Each end of a robot's standing drive belt, 25 mm wide with 8 mm tooth pitch, must be held and tightened at the end of a beam, which takes 600 of these pieces a year. The belt's tooth roots run 23 mm above a flat steel pad, and behind the belt's end stands an 80 mm wide stop block with two M6 threads, 9 mm either side of the belt's middle and 11.5 mm above the pad; the pad has two more M6 threads, 32 mm either side, 40 mm from the stop's face. Set tension of 750 N and a drive peak of 1,484 N can add up to 2.2 kN, a pressure plate closes over the belt on eight M4 screws at ±19 mm, and about 8 mm of take-up is wanted.

The belt sets the height: a 60 x 80 mm block of 6061, 23 mm thick, brings its top face level with the tooth roots. Seven round-ended grooves are milled there, so 2.2 kN comes to about 320 N a tooth. Milling from plate suits a piece whose grooves, slots and bores all need cutting anyway.

Two long M6 screws pass through the block into the stop and draw it back. Their heads sink 12 mm into the front end. They pull 11.5 mm below the belt, which would tip the block, so two more screws hold it down on the pad once the tension is right. Those pass through slots with 16 mm between end centres, giving 8 mm of travel either way. The M4 threads run through the full thickness, just outside the grooves.

The part in build123d (millimetres):

```python
"""Traverse anchor. Its top face, level with the belt's tooth roots, is z = 0, and the pad is z = -23. Its tail, x = 0, looks toward the stop, 10 from the stop's face at mid-travel."""

from collections import namedtuple
from functools import cache
from build123d import *

X = Vector(1, 0, 0)
Z = Vector(0, 0, 1)
CUT = Mode.SUBTRACT


def grid(us, vs):
    return [(u, v) for u in us for v in vs]


def pair(half, middle=0):
    return (middle - half, middle + half)


CLEAR = {3: 3.4, 4: 4.5, 5: 5.5, 6: 6.6, 8: 9, 10: 11, 12: 13.5}  # ISO 273, medium
SINK = {4: 7.5, 5: 9.5, 6: 11, 8: 15, 12: 20}  # counterbores for ISO 4762
Teeth = namedtuple("Teeth", "count pitch outside depth radius back idler")  # HTD: the belt's tooth and back, and the radius of the idlers that run on its back
TEETH_8M, TEETH_5M = Teeth(24, 8, 59.7, 3.4, 2.6, 2.2, 40), Teeth(30, 5, 46.6, 2.1, 1.5, 1.5, 30)
GROOVE_PLAY = 0.25
BELT_W = 25
ANCHOR_L = 60
ANCHOR_PULL = pair(9)
ANCHOR_HOLES = grid((9, 23, 37, 51), pair(19))
ANCHOR_BOSS = (22, 29, 6)  # a boss on the anchors of 5M belts; this one has none
BELT_START = {TEETH_8M: 0, TEETH_5M: ANCHOR_BOSS[0] + 1}  # from an anchor's tail
ANCHOR_GAP = 10
ANCHOR_SLOTS = grid((ANCHOR_L / 2,), pair(32))
SIDE_TOP = 346
SEAT_T = 10
PAD_T = 12
BEAM_H = 100
BEAM_Z = SIDE_TOP + SEAT_T + PAD_T
TOP_T = 15
TOP_Z = BEAM_Z + BEAM_H + TOP_T
STOP_W = 80
BEAM_BELT_Z = TOP_Z + 23


def prism(axis, corners, start, end, mode=Mode.ADD):
    """Extrudes an outline along x, y or z. A corner is (u, v), or (u, v, radius), on the other two axes."""
    start, end = sorted((start, end))
    plane = {"x": Plane.YZ.offset(start), "y": Plane.XZ.offset(-end), "z": Plane.XY.offset(start)}[axis]
    with BuildSketch(plane) as outline:
        Polygon(*[c[:2] for c in corners], align=None)
        for u, v, radius in [c for c in corners if len(c) == 3 and c[2]]:
            fillet(outline.vertices().sort_by_distance((u, v, 0))[0], radius)
    extrude(outline.sketch, end - start, dir=plane.z_dir, mode=mode)


def rectangle(us, vs, radius=0):
    return [(us[0], vs[0], radius), (us[1], vs[0], radius), (us[1], vs[1], radius), (us[0], vs[1], radius)]


def block(xs, ys, zs, mode=Mode.ADD):
    prism("z", rectangle(xs, ys), *zs, mode)


def on(axis, level, points):
    """Points (u, v) on the plane at that level of an axis."""
    return [Vector({"x": (level, u, v), "y": (u, level, v), "z": (u, v, level)}[axis]) for u, v in points]


def rounds(points, way, d, length, mode=Mode.ADD):
    with Locations(*[Plane(origin=p, z_dir=way) for p in points]):
        Cylinder(d / 2, length, align=(Align.CENTER, Align.CENTER, Align.MIN), mode=mode)


def drill(points, way, d, depth):
    rounds(points, way, d, depth, CUT)


def clear(points, way, m, depth, sink=0):
    """Clearance holes, counterbored so deep."""
    drill(points, way, CLEAR[m], depth)
    if sink:
        drill(points, way, SINK[m], sink)


def thread(points, way, m, depth):
    """Holes that are tapped over their whole depth."""
    drill(points, way, m, depth)


def groove_width(teeth):
    return 2 * teeth.radius + GROOVE_PLAY


def held_teeth(teeth):
    """Where the belt's teeth lie in an anchor, from its tail."""
    start = BELT_START[teeth]
    count = (ANCHOR_L - start) // teeth.pitch
    return [(start + ANCHOR_L - (count - 1) * teeth.pitch) / 2 + k * teeth.pitch for k in range(count)]


def anchor_face(teeth, thick):
    """The belt lies along x on z = 0, with its teeth in the grooves."""
    with BuildSketch() as grooves:
        with Locations(grid(held_teeth(teeth), (0,))):
            SlotCenterToCenter(BELT_W, groove_width(teeth), rotation=90)
    extrude(grooves.sketch, -teeth.depth - GROOVE_PLAY / 2, mode=CUT)
    thread(on("z", 0, ANCHOR_HOLES), -Z, 4, thick)


@cache
def make_traverse_anchor():
    thick = BEAM_BELT_Z - TOP_Z
    with BuildPart() as part:
        block((0, ANCHOR_L), pair(STOP_W / 2), (-thick, 0))
        anchor_face(TEETH_8M, thick)
        clear(on("x", ANCHOR_L, grid(ANCHOR_PULL, (-thick / 2,))), -X, 6, ANCHOR_L, 12)
        with BuildSketch() as slots:
            with Locations(ANCHOR_SLOTS):
                SlotCenterToCenter(1.6 * ANCHOR_GAP, CLEAR[6])
        extrude(slots.sketch, -thick, mode=CUT)
    return part.part


result = make_traverse_anchor()
```
